Four of these per robot, 800 a year: the pivot pins on which the levelling links swing. Each is held in a cast boss and sticks out of it to carry a link.

Datum: the boss's inner face, positive toward the link. The boss is 45 mm long with a 38 mm H7 bore, and its outer face has six M5 threads on a 68 mm circle. On the link's side a lip seal for a 38 mm shaft runs between 3 and 10 mm. Two tapered roller bearings of 30 mm bore fill 12 to 46 mm. A locknut M30 × 1.5, 7 mm high, follows, and the cap's inner roof is at 56.5 mm.

The link loads the pin crosswise with up to 6 kN, reversing on every move, at the middle of the bearings. The pin must come out without disturbing the boss.

The pin is a cantilever under a reversing load, so I turn it from 42CrMo4 bar.

The 6 kN act 29 mm from the boss. At the face the 38 mm shank sees 6,000 × 29 / 5,390 mm³ = 32 MPa. At the step to 30 mm it sees 6,000 × 17 / 2,650 = 38 MPa. Both are low enough for endless reversals.

The shank runs 12 mm past the boss at full diameter. There it is the seal's track, and its shoulder locates the first bearing. The bearing seat follows, then a relief groove and the M30 × 1.5 thread, which ends at 55 mm, 1.5 mm short of the cap.

The shank slides into the bore with 0.04 mm of play. A flange of 80 × 8 mm on the outer face, with six M5 screws, holds the pin, so it can be drawn out from that side.

The part in build123d (millimetres):

```python
"""Link pin."""

from collections import namedtuple
from math import atan2, cos, degrees, dist, radians, sin
from build123d import *

def polar(r, angle, about=(0, 0)):
    return (about[0] + r * cos(radians(angle)), about[1] + r * sin(radians(angle)))


def circle(d, count, first=0, about=(0, 0)):
    return [polar(d / 2, first + 360 * k / count, about) for k in range(count)]


PITCH = {3: 0.5, 4: 0.7, 5: 0.8, 6: 1, 8: 1.25, 10: 1.5, 12: 1.75, 16: 2, 20: 2.5}
TAP_DRILL = {3: 2.5, 4: 3.3, 5: 4.2, 6: 5, 8: 6.8, 10: 8.5, 12: 10.2, 16: 14, 20: 17.5}
CLEAR = {3: 3.4, 4: 4.5, 5: 5.5, 6: 6.6, 8: 9, 10: 11, 12: 13.5, 16: 17.5, 20: 22}
PORT = 12
PORT_PITCH = 1.5
PORT_THREAD = 13
PORT_DRILL = PORT - PORT_PITCH
PLAY = 0.04
Pivot = namedtuple("Pivot", "bore outer width shank seal seal_w nut nut_h cap cap_t screw circle")
SMALL = Pivot(30, 55, 17, 38, 50, 7, 45, 7, 80, 8, 5, 68)
SEAT_T = 12
SPIGOT = 6
PIN_FLANGE = 8
LINK_EYE = 52
HOLDER = 45
LEAD_IN = 1
Cut = namedtuple("Cut", "kind side at size top depth cored frame", defaults=(0, 0, Location()))
FACE_LIFT, DRILL_POINT = 9, 0.3


def point(side, at, level):
    """A place given by two coordinates and a level along that side's axis."""
    values = list(at)
    values.insert("XYZ".index(side[1]), level)
    return Vector(values)


def outward(side):
    return point(side, (0, 0), 1 if side[0] == "+" else -1)


def mouth(side, at, level):
    return Plane(point(side, at, level), x_dir=point(side, (1, 0), 0), z_dir=outward(side))


def tap_run_out(size):
    return 3 * PITCH[size]


def hole_profile(cut):
    """The corners (radius, z) of a round cut, from its mouth inward."""
    r, floor = cut.size / 2, -cut.depth
    if cut.kind == "seat":
        return [(r + LEAD_IN, 0), (r, -LEAD_IN), (r, floor), (0, floor)]
    if cut.kind == "lead-in":
        return [(r + LEAD_IN, 0), (r - LEAD_IN, -2 * LEAD_IN), (0, -2 * LEAD_IN)]
    if cut.kind == "tap":
        core, end = TAP_DRILL[cut.size] / 2, floor - tap_run_out(cut.size)
        return [(r, 0), (r, floor), (core, floor), (core, end), (0, end)]
    if cut.kind == "port":
        core, end = PORT_DRILL / 2, -PORT_THREAD - 2 * PORT_PITCH
        step = [(core, end), (r, end - 2 * DRILL_POINT * (core - r))] if r < core else []
        return [(PORT / 2, 0), (PORT / 2, -PORT_THREAD), (core, -PORT_THREAD), *step, (r, floor), (0, floor - DRILL_POINT * cut.size)]
    return [(r, 0), (r, floor), (0, floor - DRILL_POINT * cut.size * (cut.kind == "blind"))]


def machine(cuts):
    """Cuts features into the part that is being built. Kinds: face, seat (H7, with a lead-in), lead-in, pocket, slot (between its two places),
    drill, blind, ream, dowel (blind, reamed), tap, tap through, gland, port."""
    for cut in cuts:
        if cut.kind == "slot":
            (x0, y0), (x1, y1) = cut.at
            shape = Rot(0, 0, degrees(atan2(y1 - y0, x1 - x0))) * slot((0, 0), dist(*cut.at) + cut.size, cut.size)
            add(Solid.extrude(shape, (0, 0, -cut.depth)).moved(mouth(cut.side, ((x0 + x1) / 2, (y0 + y1) / 2), cut.top).location), mode=Mode.SUBTRACT)
            continue
        if cut.kind == "face" and isinstance(cut.size, tuple):
            tool = block((-cut.size[0] / 2, cut.size[0] / 2), (-cut.size[1] / 2, cut.size[1] / 2), (0, FACE_LIFT))
        elif cut.kind == "face":
            tool = rod("Z", (0, 0), cut.size, 0, FACE_LIFT)
        else:
            tool = turned([(0, 0), *hole_profile(cut)])
        add([tool.moved(cut.frame * mouth(cut.side, at, cut.top).location) for at in cut.at], mode=Mode.SUBTRACT)


def turned(profile):
    """A solid of revolution about Z from (radius, z) corners."""
    with BuildPart() as part:
        revolve(Plane.XZ * outline(profile), axis=Axis.Z)
    return part.part


def block(x, y, z):
    return Solid.make_box(x[1] - x[0], y[1] - y[0], z[1] - z[0], Plane((x[0], y[0], z[0])))


def rod(side, at, d, start, end):
    """A cylinder along an axis, between two levels."""
    return Solid.make_cylinder(d / 2, abs(end - start), mouth("+" + side, at, min(start, end)))


def outline(points, radius=0):
    """A closed polygon; a third number in a corner is its own radius."""
    face = Face(Wire.make_polygon([p[:2] for p in points]))
    for p in points:
        if r := (p[2] if len(p) > 2 else radius):
            face = face.fillet_2d(r, [face.vertices().sort_by_distance((*p[:2], 0))[0]])
    return face if face.normal_at().Z > 0 else -face


def slot(about, length, width):
    with BuildSketch() as sketch:
        with Locations(about):
            SlotOverall(length, width)
    return sketch.sketch.face()


def pin_profile(pivot, eye, back, flange_t, flange_d):
    """Flange, shank with the seal's track, bearing seat, relief and locknut thread (pitch 1.5)."""
    r, shank, rim = pivot.bore / 2, (pivot.shank - PLAY) / 2, flange_d / 2
    nut = eye - SPIGOT
    end = nut + pivot.nut_h + 2
    return [(0, -back - flange_t), (rim - 1, -back - flange_t), (rim, 1 - back - flange_t), (rim, -back), (shank, -back), (shank, SEAT_T - 1), (shank - 1, SEAT_T),
            (r, SEAT_T), (r, nut - 3), (r - 1.2, nut - 3), (r - 1.2, nut), (r, nut), (r, end - 1.2), (r - 1.2, end), (0, end)]


LINK_PIN = pin_profile(SMALL, LINK_EYE, HOLDER, PIN_FLANGE, SMALL.cap)
LINK_PIN_CUTS = [Cut("drill", "-Z", circle(SMALL.circle, 6), CLEAR[5], -HOLDER - PIN_FLANGE, PIN_FLANGE)]
profile = LINK_PIN
cuts = LINK_PIN_CUTS

with BuildPart() as part:
    add(turned(profile))
    machine(cuts)

result = part.part
```
